An alarm clock needs a face that carries printed artwork behind its hands. It lies in a shallow plastic cup, and everything below is measured from the clock's axis and the cup's floor.

- The floor is flat. Where it meets the surrounding wall, it is a rounded square 81.6 mm across, with sides R105.8 and corners R24.8.
- A boss of 8 mm diameter comes through the middle and stands 0.8 mm above the floor.
- The lowest moving part, the hub of a hand, turns 2.5 mm above the floor.
- The floor has four openings of 3.5 x 8.5 mm near the left and right sides, and four small screw holes. The face must hide them and keep dust from coming through.
- It must stay flat and in place for the clock's life, indoors.
- 50,000 a year, with artwork that may change between batches.

Artwork that changes between batches calls for printing on flat sheet, not for a moulded face. I choose 0.5 mm PVC with an adhesive back: it bridges the 3.5 mm openings, closes them against dust and needs no fasteners. A steel-rule die cuts outline and hole in one stroke, so the two stay true to each other.

The outline is 81.3 mm across, about 0.15 mm a side inside the wall, so the wall centres the sheet as it is laid in. The 8.3 mm hole leaves the same 0.15 mm round the boss. The boss then stands 0.3 mm above the face, and the lowest hub turns about 2.0 mm above it.

The model, in CadQuery:

```python
"""Dial."""

from math import radians, sqrt, tan
import cadquery as cq

PLAY = 0.15
WIDTH = 90
SIDE_R = 110
CORNER_R = 29
TAPER = 4.5  # the case narrows to the back, and so leans back on the table
LIP = 1.1
SKIRT_T, NEST_PLAY = 0.9, 0.1  # the skirt of the clock's front rim lies between the case and the wall of the carrier, which is the cup
LENS_DEPTH = 1.1
DIAL_DEPTH = 12.5
DIAL_T = 0.5
DIAL_HOLE = 8.3
DIAL_WALL, DIAL_WALL_DRAFT = 1.1, 4
SLOPE = tan(radians(TAPER))
SKIRT_INSET = LIP + NEST_PLAY
BORE_INSET = SKIRT_INSET + SKIRT_T
CARRIER_INSET = BORE_INSET + NEST_PLAY + LENS_DEPTH * SLOPE  # at the top of its wall, and of the lens on it
CARRIER_DEPTH = DIAL_DEPTH + DIAL_T
DIAL_WALL_H = CARRIER_DEPTH - LENS_DEPTH
DIAL_INSET = CARRIER_INSET + DIAL_WALL + DIAL_WALL_H * tan(radians(DIAL_WALL_DRAFT)) + PLAY


def outline(inset=0):
    """The case's rounded square, so far inside the front edge."""
    side = WIDTH / 2 - inset
    offset = SIDE_R - WIDTH / 2  # from the middle to the centre of a side's arc
    reach = SIDE_R - CORNER_R  # from there to the centre of a corner's arc
    centre = (sqrt(2 * reach**2 - offset**2) - offset) / 2  # x and y of the corner's centre
    corner = centre + (CORNER_R - inset) / sqrt(2)
    # where the side's arc meets the corner's
    a = (SIDE_R - inset) * (centre + offset) / reach - offset
    b = (SIDE_R - inset) * centre / reach
    return (
        cq.Workplane("XY")
        .moveTo(a, -b)
        .threePointArc((side, 0), (a, b))
        .threePointArc((corner, corner), (b, a))
        .threePointArc((0, side), (-b, a))
        .threePointArc((-corner, corner), (-a, b))
        .threePointArc((-side, 0), (-a, -b))
        .threePointArc((-corner, -corner), (-b, -a))
        .threePointArc((0, -side), (b, -a))
        .threePointArc((corner, -corner), (a, -b))
        .close()
    )


dial = outline(DIAL_INSET).extrude(DIAL_T).faces(">Z").workplane(origin=(0, 0, 0)).hole(DIAL_HOLE)

result = dial
```
